A robot's hand hangs from its last wrist drive by this piece, which must serve left and right hands alike. Take the drive's axis as x, with z up. Its output face, 28 mm across, lies at x -30 and looks toward -x, with four M3 threads and two 4 mm pins, 3 mm proud, on a 19 mm circle: the pins straight above and below the axis, the threads at 45° to them. The drive's cover fills a radius of 34 mm round the axis. The hand's top face is at z -46, centred on x 0: a 20 mm spigot 3 mm high, four M5 threads on a 31.5 mm circle, at 0°, 90°, 180° and 270° from x, and on the same circle a 5 mm dowel at 45° on one hand and -45° on the other. On one hand a camera's arm also bolts to a face at x 25, by two M3 screws 18 mm apart at z -42. The hand holds 3 kg, 150 mm below the axis, in any direction. Yearly need: 100.

Drive and hand meet at a right angle, so the bracket is an L: a 5 mm cheek on the output and an 8 mm flange over the hand. It is milled from one block of 6061, which keeps both faces true to each other.

The worst case is the load pulling across the cheek. Just below the output face that gives 29 N x 136 mm = 4.0 N m on a section of 33 x 5 mm, or 29 MPa, far below what 6061-T6 bears.

The flange's top is at z -38, 4 mm below the drive's cover. The M5 screws into the hand therefore need button heads, which are 2.75 mm high and leave 1.25 mm; a cap screw's 5 mm head would reach 1 mm into the cover's room. The flange has the 20 mm bore for the spigot and two dowel holes 90° apart, so that one piece fits either hand. Its side face at x 25 has two M3 threads for the camera's arm, unused on the other hand. The screws on the output are countersunk, which keeps the outer face flat.

The model, in build123d:

```python
"""Hand bracket. It has a dowel hole for the left hand and one for the right."""

import math
from dataclasses import dataclass
from build123d import *

X, Y, Z = Vector(1, 0, 0), Vector(0, 1, 0), Vector(0, 0, 1)
CUT = Mode.SUBTRACT


def sin(degrees):
    return math.sin(math.radians(degrees))


def cos(degrees):
    return math.cos(math.radians(degrees))


FOREARM = 225
WRIST_STEP = 66


def seat(origin, out, toward=None):
    """A place on a face: its z points out of the face, and its -y the way that a cable leaves."""
    return Location(Plane(origin, z_dir=out) if toward is None else Plane(origin, x_dir=Vector(out).cross(Vector(toward)), z_dir=out))


def circle_of(place, d, count, start=0, z=0):
    """Places on a bolt circle."""
    return [place * Pos(d / 2 * cos(start + 360 * k / count), d / 2 * sin(start + 360 * k / count), z) for k in range(count)]


OVER = Rot(0, 180, 0)


def disc(d, u=0, v=0):
    return Face(Wire.make_circle(d / 2, Plane((u, v, 0))))


def outline(*corners):
    """A polygon through corners (u, v), or (u, v, radius) where it is rounded."""
    face = Face(Wire.make_polygon([(*corner[:2], 0) for corner in corners]))
    for u, v, *radius in corners:
        if radius and radius[0]:
            face = face.fillet_2d(radius[0], [face.vertices().sort_by_distance((u, v, 0))[0]])
    return face


def belt(*wheels):
    """The outline of a belt that runs anticlockwise round circles (u, v, radius); a negative radius presses in from outside."""
    spans = []
    for (u, v, r), (p, q, s) in zip(wheels, wheels[1:] + wheels[:1]):
        turn = math.atan2(q - v, p - u) - math.acos((r - s) / math.hypot(p - u, q - v))
        out = Vector(math.cos(turn), math.sin(turn))
        spans.append((Vector(u, v) + out * r, Vector(p, q) + out * s))
    edges = []
    for (a, b), (c, _) in zip(spans, spans[1:] + spans[:1]):
        edges += [Edge.make_line(a, b), *([Edge.make_tangent_arc(b, b - a, c)] if (c - b).length > 1e-6 else [])]
    return Face(Wire(edges))


def across(axis, at, sketch):
    """A sketch in (y, z), (x, z) or (x, y), laid across that axis."""
    return Pos(axis * at) * ((Plane.YZ if axis.X else Plane.XZ if axis.Y else Plane.XY) * sketch)


def along(axis, start, end, sketch, mode=Mode.ADD):
    """Extrudes one sketch, or several, along an axis."""
    extrude([across(axis, start, face) for face in (sketch if isinstance(sketch, list) else [sketch])], amount=end - start, dir=axis, mode=mode)


def lathe(profile, place=Location()):
    """A round body from corners (radius, z) or (radius, z, rounding)."""
    return place * Solid.revolve(Plane.XZ * outline(*profile), 360, Axis.Z)


def drill(places, d, depth):
    """Holes that go down from each place."""
    add([lathe([(0, 0), (0, -depth), (d / 2, -depth), (d / 2, 0)], place) for place in places], mode=CUT)


CLEAR = {2: 2.4, 2.5: 2.9, 3: 3.4, 4: 4.5, 5: 5.5, 6: 6.6}
SUNK_HEAD = 2.24  # ISO 10642: head diameter to thread


def countersink(places, thread, depth):
    rim, hole = SUNK_HEAD * thread / 2, CLEAR[thread] / 2
    add([lathe([(0, 0), (0, -depth), (hole, -depth), (hole, hole - rim), (rim, 0)], place) for place in places], mode=CUT)


BOARD = 1.6
BEARING_WALL = 6
END_PLATE = 10
CAP_END = 1.4
CLAMP_GAP = 0.1
EYELET_SUNK = 0.7
AIR_GAP = 0.4
RING_WALL = 4.5
CARRIER_T = 2.5
MAGNET_WALL = 2
GAP_SHEAR, GEAR_EFFICIENCY = 0.026, 0.9  # MPa in the air gap that a motor gives without end; three times that for seconds


@dataclass(frozen=True)
class Module:
    d: int
    nose: int  # how far the output face stands before the housing
    roller: tuple  # crossed-roller bearing: bore, outside, width
    proud: float  # how far that bearing stands out of the housing; its rim is the module's pilot
    ball: tuple  # rotor bearing: number, bore, outside
    gears: float  # length of the cycloidal set
    ratio: int  # lobes of its discs; the ring has one pin more
    motor: tuple  # stator outside, stator bore, rotor bore, stack, end turns
    tube: int  # outside of the cable tube
    mount: tuple  # thread, bolt circle, count
    output: tuple  # thread, bolt circle, count
    dowel: int
    clamp: tuple  # screws from the flange into the carrier: thread, length, bolt circle, angles in half a turn
    hub: float  # how far the carrier reaches into the output bearing
    cap: tuple  # outside, inside, room over the board, thread, bolt circle
    sockets: tuple  # x and y of the board's two bus sockets, which face its middle, and y of their plugs' backs
    grams: tuple  # stator, rotor, pin ring, discs with carrier, eccentric, output bearing
    pilot: int = 0  # recess in the output face, where the link pulls hard across it

    @property
    def rated(self):
        """N m at the output, without end."""
        return math.floor(GAP_SHEAR * math.pi / 2 * (self.motor[1] - AIR_GAP) ** 2 * self.motor[3] * self.ratio * GEAR_EFFICIENCY / 1000)

    @property
    def roller_back(self):
        return self.proud - self.roller[2]

    @property
    def flange_back(self):
        return self.roller_back + self.hub + CLAMP_GAP

    @property
    def wall_front(self):
        return self.roller_back - self.gears

    @property
    def wall_back(self):
        return self.wall_front - BEARING_WALL

    @property
    def stack_front(self):
        return self.wall_back - 0.5 - self.motor[4]

    @property
    def stack_back(self):
        return self.stack_front - self.motor[3]

    @property
    def plate_front(self):
        return self.stack_back - 0.5 - self.motor[4]

    @property
    def plate_back(self):
        return self.plate_front - END_PLATE

    @property
    def back(self):
        return self.plate_back - BOARD - self.cap[2] - CAP_END

    @property
    def tube_back(self):
        """In the smallest module the plugs slide in over the tube, so its eyelet lies sunk in the encoder's ring."""
        return self.plate_back - BOARD + EYELET_SUNK * (self is SMALL)

    @property
    def stepped(self):
        """The knee's and the ankle's modules take the cap of the next smaller size, so their end plates have screws of their own."""
        return self.cap[0] < self.d

    @property
    def window(self):
        """Radius of the opening in the cap, which the wires' loop from the plug to the tube needs."""
        return max(self.cap[0] / 4, 18)

    @property
    def board_d(self):
        return self.cap[1] - 1

    @property
    def board_bore(self):
        return self.tube + 2 * MAGNET_WALL + 1

    @property
    def board_screws(self):
        return [(way * (self.board_d / 2 - 3), 0) for way in (1, -1)]

    @property
    def terminals(self):
        return [((self.board_d / 2 - 4) * sin(turn), (4 - self.board_d / 2) * cos(turn)) for turn in (-38, 0, 38)]

    @property
    def ring_d(self):
        return self.roller[1] - 2

    @property
    def back_dowel(self):
        """Diameter and length."""
        return (4, 32) if self.cap[3] == 4 else (3, 28)

    def ring_pegs(self):
        return circle_of(Location(), self.ring_d - RING_WALL, self.mount[2], 180 / self.mount[2], self.wall_front)

    def stator_peg(self):
        return (self.motor[0] + self.motor[1]) / 4, 0

    def back_dowels(self, z, place=Location()):
        """Two that are not opposite each other, so that the module fits one way round."""
        return circle_of(place * Pos(0, 0, z) * OVER, self.cap[4], 3, 30)[:2]

    def cap_screws(self, place=Location(), over=0):
        return circle_of(place * Pos(0, 0, self.back - over) * OVER, self.cap[4], 4, 45)

    def plate_screws(self, z):
        return circle_of(Pos(0, 0, z) * OVER, self.d - 2 * self.cap[3] - 1, 4) if self.stepped else circle_of(Pos(0, 0, z) * OVER, self.cap[4], 4, 45)

    def mount_screws(self, place=Location()):
        return circle_of(place, *self.mount[1:], z=self.nose - 1)

    def output_screws(self, place=Location(), over=0):
        return circle_of(place, *self.output[1:], 180 / self.output[2], self.nose + over)

    def clamp_screws(self, z=None):
        """At their heads' seats, unless another height is named."""
        _, length, circle, angles = self.clamp
        return [place for angle in angles for place in circle_of(Location(), circle, 2, angle, self.roller_back - CARRIER_T + 0.3 + length if z is None else z)]

    def dowels(self, place=Location(), over=0):
        return circle_of(place, self.output[1], 2, z=self.nose + over)


SMALL = Module(54, 5, (25, 41, 8), 2.5, (6801, 12, 21), 9.5, 50, (43, 27, 20, 10, 2), 8, (3, 47.5, 6), (3, 19, 4), 4, (3, 8, 18, (90,)), 1.5,
               (54, 43, 7, 2.5, 48.5), (5.6, 15.8, 4.8), (62, 16, 30, 31, 10, 50))


def output_holes(m, place, thick, sunk=False, cable=True):
    """In a link on a module's output flange: screw holes, dowel holes and the cable's way."""
    if sunk:
        countersink(m.output_screws(place, thick), m.output[0], thick)
    else:
        drill(m.output_screws(place, thick), CLEAR[m.output[0]], thick)
    drill(m.dowels(place, thick), m.dowel, thick)
    if cable:
        drill([place * Pos(0, 0, m.nose + thick)], m.tube + 5, thick)


THIN_CHEEK = 5
WRIST_2 = seat((-25, 0, -FOREARM - WRIST_STEP), -X, Y)
HAND_FLANGE_Z, HAND_FLANGE, HAND_PILOT, HAND_CIRCLE = -46, 8, 20, 31.5
HAND_OUT = Pos(0, 0, FOREARM + WRIST_STEP) * WRIST_2
HAND_SCREWS = circle_of(Pos(0, 0, HAND_FLANGE_Z + HAND_FLANGE), HAND_CIRCLE, 4)
HAND_DOWEL = Pos(HAND_CIRCLE / 2 * cos(45), HAND_CIRCLE / 2 * sin(45), HAND_FLANGE_Z)
CAMERA_ARM_SCREWS = [seat((25, y, HAND_FLANGE_Z + HAND_FLANGE / 2), X) for y in (-9, 9)]

face, top, half = HAND_OUT.position.X - SMALL.nose, HAND_FLANGE_Z + HAND_FLANGE, 16.5
with BuildPart() as bracket:
    along(X, face - THIN_CHEEK, face, belt((0, 0, half), (-half, top, 0), (half, top, 0)))
    along(Z, HAND_FLANGE_Z, top, outline((face - THIN_CHEEK, -half), (face, -half, 10), (0, -26, 24), (25, -14), (25, 14), (0, 26, 24), (face, half, 10), (face - THIN_CHEEK, half)))
    output_holes(SMALL, HAND_OUT, THIN_CHEEK, sunk=True, cable=False)
    along(Z, HAND_FLANGE_Z, top, disc(HAND_PILOT), CUT)
    drill(HAND_SCREWS, CLEAR[5], HAND_FLANGE)
    drill([Rot(0, 0, turned) * HAND_DOWEL * OVER for turned in (0, -90)], 5, HAND_FLANGE)
    drill(CAMERA_ARM_SCREWS, 3, 7)

result = bracket.part
```
